A tower on a driverless vehicle turns 180°. Its cables, tied one over another into a band, roll between a drum on the tower and a fixed outer track. Design the fixed track; 80 a year, indoors.

Datum: the tower's axis, with z = 0 at the running surface. Angles run anticlockwise from +x, seen from above.
- Cables of 8, 6, 4 and 4 mm fill z = 0.5 to 24.
- The outer run is centred on radius 250, from 158° to 218°. The band is tied down near 158°.
- The rolling bend has radius 70. At one end of travel its centre is at radius 180, 218°; from there it rolls back 55°.
- The drum's floor turns at the same level, out to radius 119.
- The carrying wall's face is at x = -187. Its window spans y = -176 to 102 and z = -5 to 32. M4 threads are at y = -90 and 20, z = -15.
- Only the cables' weight and drag act on it.

The track needs a curved wall, a floor and a bracket in one light piece. Sintered PA12 gives all three without a tool, with walls and floor 3 mm thick.

The wall's inner face is at radius 255. The 8 mm cable reaches 254, so it has 1 mm to spare. At 28 mm high the wall stands 4 mm above the top cable. The floor starts at radius 122, 3 mm outside the turning drum's floor. Round the parked bend it widens to a disc of radius 76, since the cable there reaches 74.

The tray passes through the window, and a 4 mm flange bears on the wall below it with two 4.5 mm holes. Most of the floor overhangs that flange, so two 3 mm ribs run out under it, 110 and 60 mm long. Two slots, 5 by 2 mm, pierce the wall at 160° for a cable tie.

The part in FreeCAD (millimetres):

```python
"""Loop tray. The fixed track that the band of cables rolls out into."""

import FreeCAD as App
import Part
from FreeCAD import Vector
from math import cos, radians, sin

MAST_X = 305
WEB_T = 4
CROSS_WALL_X = 114
LOOP_Z, LOOP_WALL, LOOP_H = 240, 3, 28
LOOP_INNER, LOOP_R, LOOP_PLAY = 110, 70, 5  # radii of its run on the drum and of the rolling bend, 8.75 diameters of the thickest cable; how far each run lies from its wall
LOOP_OUTER = LOOP_INNER + 2 * LOOP_R
LOOP_SPLIT = (119, 122)  # radii at which the drum's floor ends and the tray's begins
LOOP_FROM = 158
LOOP_BEND = 218
LOOP_SCREW_Z = 225
LOOP_TRAY_SCREWS = (-90, 20)
LOOP_FLANGE = 4
CLEARANCE = {3: 3.4, 4: 4.5, 5: 5.5, 6: 6.6, 8: 9}
WEST = Vector(-1, 0, 0)
ORIGIN, UP = Vector(0, 0, 0), Vector(0, 0, 1)


def prism(points, way):
    """A closed outline, extruded along `way`."""
    return Part.Face(Part.makePolygon(points + points[:1])).extrude(way)


def sector(r0, r1, z0, z1, start, end):
    """Part of a ring about the z axis."""
    points = [Vector(r0, 0, z0), Vector(r1, 0, z0), Vector(r1, 0, z1), Vector(r0, 0, z1)]
    profile = Part.Face(Part.makePolygon(points + points[:1]))
    return profile.revolve(ORIGIN, UP, end - start).rotated(ORIGIN, UP, start)


def tie_slots(r, angle):
    """Two slots in a wall, for a tie round the band of cables."""
    return [
        Part.makeBox(4 * LOOP_WALL, 5, 2, Vector(r - 2 * LOOP_WALL, -2.5, z - 1)).rotated(ORIGIN, UP, angle)
        for z in (1, LOOP_H - 3)
    ]


LOOP_CENTRE = Vector(cos(radians(LOOP_BEND)), sin(radians(LOOP_BEND)), 0) * (LOOP_INNER + LOOP_R)

wall, face, low = LOOP_OUTER + LOOP_PLAY, CROSS_WALL_X + WEB_T - MAST_X, LOOP_SCREW_Z - LOOP_Z
y0, y1 = LOOP_TRAY_SCREWS[0] - 30, LOOP_TRAY_SCREWS[1] + 10

floor = sector(LOOP_SPLIT[1], wall, -LOOP_WALL, 0, LOOP_FROM, LOOP_BEND)
bend = Part.makeCylinder(LOOP_R + LOOP_PLAY + 1, LOOP_WALL, LOOP_CENTRE - UP * LOOP_WALL)
bend.rotate(LOOP_CENTRE, UP, LOOP_BEND - 90)  # keeps the seam inside the floor
drum = Part.makeCylinder(LOOP_SPLIT[1], LOOP_WALL, Vector(0, 0, -LOOP_WALL))
floor = floor.fuse(bend).cut(drum)

parts = [
    sector(wall, wall + LOOP_WALL, -LOOP_WALL, LOOP_H, LOOP_FROM, LOOP_BEND),
    Part.makeBox(LOOP_FLANGE, y1 - y0, 8 - low, Vector(face, y0, low - 8)),
]
for y, reach in ((y0, 110), (y1 - LOOP_WALL, 60)):  # ribs
    parts.append(prism([
        Vector(face, y, low - 8),
        Vector(face + LOOP_FLANGE, y, low - 8),
        Vector(face + reach, y, -LOOP_WALL),
        Vector(face, y, -LOOP_WALL),
    ], Vector(0, LOOP_WALL, 0)))
tray = floor.multiFuse(parts).removeSplitter()

cuts = tie_slots(wall + LOOP_WALL, LOOP_FROM + 2)
for y in LOOP_TRAY_SCREWS:
    cuts.append(Part.makeCylinder(CLEARANCE[4] / 2, LOOP_FLANGE, Vector(face + LOOP_FLANGE, y, low), WEST))

result = tray.cut(cuts).removeSplitter()
Part.show(result)
```
